- This piece keeps a floating bumper from lifting off a robot vacuum. Heights are from the floor, radii from the body's centre, in mm.
- Bumper: outer radius 151, lower edge at 18.2, covering the front half from 8 ahead of the centre. It has six bosses with 1.75 pilot holes at radius 146.3, at 10°, 45° and 80° each side of the nose.
- Chassis flange: edge at radius 144, underside at 18.5, cut away 11.8 across round each boss. Inward of radius 139 the underside ramps down. Two skids stand below it, from 18.2 to 20.6 each side of the centre plane; their front ends are 137.6 ahead of the centre.
- The bumper moves 3 back and 2.5 to each side; fully back, it has only 0.6 to each side.
- Screws: 2.2 x 6.5, head 4.2 across and 1.83 high.
- Sills 15 high must pass below everything, heads included.
- Load: the robot's 25 N, if someone lifts it by the bumper.
- Yearly need: 100,000.

A flat half ring does it: PC-ABS, injection moulded, 2 mm thick, from radius 142.3 to 151. Between the bosses its inner edge reaches 1.7 mm under the flange with 0.3 mm of height to slide in.

More overlap isn't free. Pushed 3 mm back, the edge at the nose stands at 139.3, just short of the ramp at 139. The skids are nearer still: 20.6 mm off the centre plane the edge stands 137.8 ahead of the centre, 0.2 mm from their front ends. With the bumper 0.6 mm aside as well it stands at 137.7, and only 0.1 mm is left. The price shows at full sideways travel: 2.5 mm is more than 1.7, so the far flank leaves the flange while the nose and the struck side stay hooked.

The sill decides the screw seats. Heads on the strip's lower face would reach down to 16.2 - 1.83 = 14.4 mm. Counterbores 0.8 mm deep raise them to 15.2, and 1.2 mm of plastic remains under each head.

CAD program (build123d, mm):

```python
"""Bumper strip."""

from math import cos, radians, sin
from build123d import *

SIDES = (1, -1)  # right, left
DRAFT = 1
THIN = 2
CLEAR = 2.4
HEAD_ROOM = 4.8
BUMPER_R = 151
BUMPER_Y = 8
BUMPER_Z = 18.2
STRIP_R, STRIP_SCREW_R, STRIP_SEAT, STRIP_SCREWS = 142.3, 146.3, 17, (10, 45, 80)  # screws from the nose, each side


def both(*points):
    """The points, each with its mirror image in the centre plane."""
    return [(s * p[0], *p[1:]) for p in points for s in SIDES if s > 0 or p[0]]


def polar(r, angle):
    return r * cos(radians(angle)), r * sin(radians(angle))


def from_nose(r, angles):
    return both(*[polar(r, 90 - a) for a in angles])


def discs(d, *at):
    with BuildSketch() as sketch:
        with Locations(*(at or [(0, 0)])):
            Circle(d / 2)
    return sketch.sketch


def oblong(x0, x1, y0, y1, r=0, grow=0):
    with BuildSketch() as sketch:
        with Locations(((x0 + x1) / 2, (y0 + y1) / 2)):
            Rectangle(abs(x1 - x0) + 2 * grow, abs(y1 - y0) + 2 * grow)
        if r:
            fillet(sketch.vertices(), r + grow)
    return sketch.sketch


def drawn(sketch, z0, z1, draft=DRAFT, plane=Plane.XY):
    """The sketch, laid at z0 and drawn to z1; it narrows on the way by the draft (widens, if that is negative)."""
    way, solids = plane.z_dir * (1 if z1 > z0 else -1), []
    for face in sketch.faces():
        solid = Solid.extrude(face.moved(plane.offset(z0).location), way * abs(z1 - z0))
        if draft:
            sides = [f for f in solid.faces() if abs(f.normal_at().dot(way)) < 0.5]
            solid = solid.draft(sides, Plane(plane.offset(z0).origin, z_dir=way), draft)
        solids.append(solid)
    return Part(solids)


def pad(*args, **words):
    add(drawn(*args, **words))


def pocket(*args, **words):
    add(drawn(*args, **words), mode=Mode.SUBTRACT)


def bore(d, z0, z1, *at, plane=Plane.XY):
    pocket(discs(d, *at), z0, z1, 0, plane)


BUMPER_POSTS = from_nose(STRIP_SCREW_R, STRIP_SCREWS)

with BuildPart() as strip:
    pad((discs(2 * BUMPER_R) - discs(2 * STRIP_R)) & oblong(-160, 160, BUMPER_Y, 160), BUMPER_Z, BUMPER_Z - THIN, 4)
    bore(CLEAR, BUMPER_Z, BUMPER_Z - THIN, *BUMPER_POSTS)
    bore(HEAD_ROOM, STRIP_SEAT, BUMPER_Z - THIN, *BUMPER_POSTS)  # the heads clear a sill of 15

result = strip.part
```
